- One of these is the spine of a toy robot built from bricks and carries neck and shoulders. A second, in another colour, hangs below the waist as the pelvis.
- Datum: centre of the underside; x to the sides, y to the back.
- Spine, below: four studs at x ±4, y ±4 mm, each 4.8 mm across and 1.7 mm high.
- Spine, above: two plates whose undersides lie at 6.4 mm. One takes studs at y -4 mm, the other at y +4 mm, both at x ±4 mm. Their sockets are 4.77 mm wide.
- Neighbours stand 8.1 mm from the centre on the left and right.
- Pelvis: held only by its two upper studs at y -4 mm.
- Load: up to 20 N sideways when a child pulls off an arm.
- Fits held to ±0.01 mm; indoor play.
- 200,000 a year in all.

Two plates stacked would fill the 6.4 mm, but that means two mouldings and one more joint in the spine. One ABS block does it, and both colours come from the same tool.

It is 15.8 mm square. The walls touch each stud from outside, and a tube in the middle touches all four from inside. Between diagonal studs there are 8 x 1.414 - 4.8 = 6.51 mm, so the tube measures 6.53 mm across four flats. The flats keep the contact on the studs.

The lowest 2.1 mm of walls and tube is straight, because it grips. Above that the hollow has 0.6 degrees of draft, as has the outside, so that the block leaves the mould. The roof is 1.1 mm, with a dimple under each stud against sink marks. The gate lies in a pit 0.3 mm deep on one corner stud, so that its scar stays below the stud's top.

The model, in build123d:

```python
"""Block 2x2."""

import math
from functools import cache
from build123d import *

PITCH = 8.0
PLATE = 3.2
PLAY = 0.1  # off each outer side
STUD = 4.8
GRIP = 0.03  # by which a socket is smaller than its stud: a 1 x 2 plate parts at 16 N, a 2 x 4 at about 35 N
SOCKET = STUD - GRIP  # the circle that the walls leave for a stud
STUD_HIGH = 1.7
STUD_LEAD = 0.3
WALL = (PITCH - SOCKET) / 2 - PLAY
ROOF = 1.1
ROOM = PLATE - ROOF
TUBE_BORE = STUD - GRIP / 3  # a tube is stiffer than a wall, and so grips by less, inside and out
TUBE = PITCH * math.sqrt(2) - STUD + GRIP / 2  # across the four flats that the studs touch
TUBE_ROUND = 6.7
PIN = PITCH - SOCKET
PIN_BORE, PIN_RIB = 1.3, 1.6
DIMPLE, DIMPLE_END, DIMPLE_DEEP = 3.0, 2.6, 1.5  # under each stud, against sink marks
EDGE = 0.15
DRAFT = 0.6  # degrees, on walls higher than a plate
LEAN = math.tan(math.radians(DRAFT))
PIT, PIT_DEEP = 2.2, 0.3
ON_BASE = (Align.CENTER, Align.CENTER, Align.MIN)


def span(studs):
    """Outside length of a piece that covers so many studs."""
    return studs * PITCH - 2 * PLAY


@cache
def stud():
    with BuildPart() as part:
        Cylinder(STUD / 2, STUD_HIGH, align=ON_BASE)
        chamfer(part.edges().sort_by(Axis.Z)[-1], STUD_LEAD)
    return part.part


def gate_stud(nx, ny, high=PLATE):
    """The top of the corner stud that takes the gate."""
    return (-(nx - 1) * PITCH / 2, (ny - 1) * PITCH / 2, high + STUD_HIGH)


def pit(at, facing=(0, 0, 1)):
    """Room for the scar of a pin gate, at that point of a face."""
    with BuildPart() as part:
        with Locations(Plane(at, z_dir=facing)):
            Cylinder(PIT / 2, 2 * PIT_DEEP)
    return part.part


@cache
def blank(nx, ny, high):
    """The solid outside of a piece, with draft if it is higher than a plate."""
    with BuildPart() as part:
        with BuildSketch():
            Rectangle(span(nx), span(ny))
        extrude(amount=high, taper=DRAFT if high > PLATE else 0)
    return part.part


@cache
def room(nx, ny, deep=ROOM, dimples=False):
    """The hollow underside, less its tubes or pins. It is straight where it grips the studs, and has draft above."""
    with BuildPart() as part:
        with BuildSketch():
            Rectangle(span(nx) - 2 * WALL, span(ny) - 2 * WALL)
        extrude(amount=ROOM)
        if deep > ROOM:
            extrude(part.faces().sort_by(Axis.Z)[-1], amount=deep - ROOM, taper=DRAFT)
        if nx > 1:
            with BuildPart(mode=Mode.PRIVATE) as tube:
                with BuildSketch():
                    if ny > 1:
                        Circle(TUBE_ROUND / 2)
                        Rectangle(TUBE, TUBE, rotation=45, mode=Mode.INTERSECT)
                    else:
                        Circle(PIN / 2)
                extrude(amount=ROOM)
                if deep > ROOM:
                    extrude(tube.faces().sort_by(Axis.Z)[-1], amount=deep - ROOM, taper=-DRAFT)
                    if ny > 1:
                        with Locations((0, 0, ROOM)):
                            Cone(TUBE_BORE / 2, TUBE_BORE / 2 - (deep - ROOM) * LEAN, deep - ROOM, align=ON_BASE, mode=Mode.SUBTRACT)
                    else:  # a rib ties a tall pin to the walls
                        with BuildSketch(Plane.XY.offset(deep)):
                            Rectangle(PIN_RIB, PITCH)
                        extrude(amount=-deep, taper=DRAFT)
                Cylinder((TUBE_BORE if ny > 1 else PIN_BORE) / 2, ROOM, align=ON_BASE, mode=Mode.SUBTRACT)
            with GridLocations(PITCH, PITCH, nx - 1, max(ny - 1, 1)):
                add(tube.part, mode=Mode.SUBTRACT)
        if dimples:
            with Locations((0, 0, deep)), GridLocations(PITCH, PITCH, nx, ny):
                Cone(DIMPLE / 2, DIMPLE_END / 2, DIMPLE_DEEP, align=ON_BASE)
    return part.part


@cache
def block(nx, ny, high=PLATE, studs=True, gated=True):
    """A plain plate or brick: length along x, origin in the middle of its underside."""
    with BuildPart() as part:
        add(blank(nx, ny, high))
        chamfer(part.edges(), EDGE)
        if studs:
            with Locations((0, 0, high)), GridLocations(PITCH, PITCH, nx, ny):
                add(stud())
            if gated:
                add(pit(gate_stud(nx, ny, high)), mode=Mode.SUBTRACT)
        add(room(nx, ny, high - ROOF if high > PLATE else ROOM, studs), mode=Mode.SUBTRACT)
    return part.part


result = block(2, 2, 2 * PLATE)
```
